The rear bumper of a 315 kg vehicle hangs on a low tail tube, which needs two uprights to the frame above. The datum is the tail tube's top face, at the middle of its 30 mm width.
- Upper end: the flat underside of a 30 mm wide cross tube, 251 mm higher, with its middle 82 mm further forward.
- A horizontal 30 mm square brace meets the upright's front face, its axis 45 mm above the datum.
- Load: the vehicle backs against a wall at full drive, 824 N on the pair, applied 15 mm below the datum. Knocks may treble it.
- All joints are welded, then coated; the place is wet.
- Needed: 200 a year.

Each strut takes 412 N, 60 mm below the brace, so it bends with 25 N m where the brace meets it. Box tube of 30 × 30 × 2 mm in S235 sees about 14 MPa there, and some 42 MPa in a knock. The section is chosen for its 30 mm flat faces, which match all three neighbours, more than for strength.

The strut leans forward 80 mm in its 251 mm rise, or 17.7°, so its foot stands 2 mm ahead of the tail tube's middle. Both ends are sawn at that same angle and are parallel: one saw setting does both, and the upper end sits flat on its tube for the weld. The foot does so on three sides only. Its slanting cut is 31.5 mm long and stands 2 mm ahead, so the front wall hangs 2.7 mm past the tail tube's front face and leaves a gap of some 2 mm to the tube's rounded corner. A weld straight across it could burn through the 2 mm wall, so a 3 mm steel wire, 30 mm long, is laid in the gap, where it touches both tubes, and welded in. It becomes part of the seam, and the model shows no seams. The length along the axis is 263 mm.

Welding shuts both ends, so a 4 mm hole halfway up lets the hot air out. Left open, it would also let water in, which couldn't run out of the lower half; so after coating, once the tube is dry inside, the hole is shut with a dab of polyurethane sealant.

The model, in CadQuery:

```python
"""Tail strut, lying down: x runs up its axis from the middle of its foot, 2 mm ahead of the datum, and z points to its front face."""

from math import atan, cos, degrees, radians, tan
import cadquery as cq

VENT = 4
SKIN = 2
DECK_Z = 518
RAIL = 20
DECK_TUBES_X = (-205, 283, 550)
TUBE = 30
TUBE_WALL = 2
HALF = TUBE / 2
TOP_Z = DECK_Z - SKIN - RAIL - HALF
TAIL_TUBE_X, TAIL_TUBE_Z = 632, 200
STRUT_FOOT = (TAIL_TUBE_X - 2, TAIL_TUBE_Z + HALF)
STRUT_RISE = TOP_Z - HALF - STRUT_FOOT[1]
STRUT_LEAN = degrees(atan((STRUT_FOOT[0] - DECK_TUBES_X[-1]) / STRUT_RISE))
STRUT_L = STRUT_RISE / cos(radians(STRUT_LEAN))


def bar(size, radius):
    """Square bar along x with rounded edges, longer than the strut at both ends."""
    return (
        cq.Workplane("YZ", origin=(-HALF, 0, 0))
        .rect(size, size)
        .extrude(STRUT_L + TUBE)
        .edges("|X")
        .fillet(radius)
    )


# Both mitres lean toward +x at the top
shift = TUBE * tan(radians(STRUT_LEAN))
mitred = (
    cq.Workplane("XZ")
    .polyline([(-shift, -TUBE), (STRUT_L - shift, -TUBE), (STRUT_L + shift, TUBE), (shift, TUBE)])
    .close()
    .extrude(TUBE, both=True)
)

# a 3 mm wire is welded in under its foot's front wall, and its vent sealed after coating
vent = cq.Workplane("XY", origin=(STRUT_L / 2, 0, 0)).circle(VENT / 2).extrude(HALF)

result = (
    bar(TUBE, 2 * TUBE_WALL)
    .cut(bar(TUBE - 2 * TUBE_WALL, TUBE_WALL))
    .intersect(mitred)
    .cut(vent)
)
```
